- Sits between a spindle nut and the outer of two tapered roller bearings, in the hub that a glass lifter's cup frame turns on.
- Datum: the outer face of that bearing's inner ring. The spindle is 49.98 in diameter for the first 4 mm from there, and its M45 thread starts at 8.
- A shaft seal for a 60 mm shaft runs on this part, from 0.5 to 7.5. The part enters the seal from outside, bearing end first.
- Face down, the pane and frame hang on it with 6.6 kN, besides the nut's preload.
- Turned by hand, greased, dust outside.
- 200 a year.

Two neighbours set the diameters: a bore of 50.1 slides over the spindle, and an outside of 60 is the land for the seal. The length is the real choice. Below 7.5 mm it would not cover the seal, and below 8 part of the nut would hang over the end of the thread. At 9 the nut's face stands 1 mm into the thread, and the washer reaches 1.5 beyond the seal.

It is turned from C45 bar, which gives square faces for the bearing and a round surface for the lip in one set-up. At the bearing end, between its bevels, the hanging load presses on 683 mm², so 6.6 kN makes 10 MPa.

The bearing end has a slim bevel, 0.5 x 1, which opens the seal's lip instead of cutting it. The washer is tumbled, then zinc-plated.

The model, in build123d:

```python
"""Spindle washer. Passes the nut's preload to the outer bearing, and is the land of its seal."""

from build123d import *

HUB_SEAL = (60, 80, 7)
SPINDLE_WASHER_T = 9
TAPER_BEARINGS = {32009: (45, 75, 20), 32010: (50, 80, 20)}


def polygon(*corners):
    """A sketch through corners (x, y) or (x, y, radius)."""
    with BuildSketch(mode=Mode.PRIVATE) as sketch:
        Polygon(*[c[:2] for c in corners], align=None)
        for x, y, radius in (c for c in corners if len(c) == 3):
            fillet(sketch.vertices().sort_by_distance((x, y, 0))[0], radius)
    return sketch.sketch


def turned(*profile, place=Location(), mode=Mode.ADD):
    """Revolves the half section (radius, z) about the z axis of place."""
    add(Solid.revolve(Plane.XZ * polygon(*profile).face(), 360, Axis.Z).moved(place), mode=mode)


r, bore = HUB_SEAL[0] / 2, TAPER_BEARINGS[32010][0] / 2 + 0.05
with BuildPart() as part:
    turned((bore + 0.5, 0), (r - 0.5, 0), (r, 1), (r, SPINDLE_WASHER_T), (bore, SPINDLE_WASHER_T), (bore, 0.5))

result = part.part
```
